Eight of these hang the side skirts under a robot's deck, so we need 160 a year. Start from the line where the skirt's inner face meets the deck's underside. The skirt is 1.5 mm sheet, with three holes for M5 screws that come from outside: one 9.6 mm down on the centre, and two 29.6 mm down, 11 mm to either side. The deck has two M5 threads 24 mm inboard, 9 mm to either side of centre, reached from below.

Each skirt weighs under 1 kg with its buttons and sockets, and four brackets share it. Crates and knees will knock against it. The skirts must come off from outside, with no hand behind them. Neighbouring brackets are 108 mm apart, and the air is humid.

Two faces at right angles with screws in both is what angle stock gives, so nothing needs bending or welding. I saw 36 mm lengths from 38.1 mm aluminium 6061 angle, 4.76 mm thick, then drill and tap them. It needs no coating behind the skirt.

The skirt has to come off from outside, so the threads are in the bracket. The 4.76 mm wall holds almost six turns of M5, and no loose nuts are needed. The other leg has two 5.5 mm clearance holes, since the deck has the threads there.

The legs reach 8.5 mm beyond the lower skirt screws and 14 mm beyond the deck screws. The length leaves 7 mm from the outer holes' centres to the sawn ends. The weight is trivial; the thick wall is there for the threads and the knocks.

The model, in FreeCAD:

```python
"""Skirt bracket."""

import FreeCAD as App
import Part
from FreeCAD import Vector

PLATE_5 = 4.76
CLEAR = {3: 3.4, 4: 4.5, 5: 5.5, 6: 6.6, 8: 9.0, 10: 11}
SKIRT_BRACKET = (38.1, 36)
SKIRT_SCREWS = [(0, -9.6), (-11, -29.6), (11, -29.6)]
BRACKET_SCREWS = [(-9, 24), (9, 24)]
DOWN = Vector(0, 0, -1)
NORTH = Vector(0, 1, 0)


def posts(points, way, d, long):
    return [Part.makeCylinder(d / 2, long, p, way) for p in points]


leg, long = SKIRT_BRACKET
outline = [(0, 0), (0, -leg), (PLATE_5, -leg), (PLATE_5, -PLATE_5), (leg, -PLATE_5), (leg, 0), (0, 0)]
profile = Part.Face(Part.makePolygon([Vector(-long / 2, y, z) for y, z in outline]))
part = profile.extrude(Vector(long, 0, 0))
part = part.cut(posts([Vector(x, 0, z) for x, z in SKIRT_SCREWS], NORTH, 5, PLATE_5))
part = part.cut(posts([Vector(x, y, 0) for x, y in BRACKET_SCREWS], DOWN, CLEAR[5], PLATE_5))

result = part
Part.show(result)
```
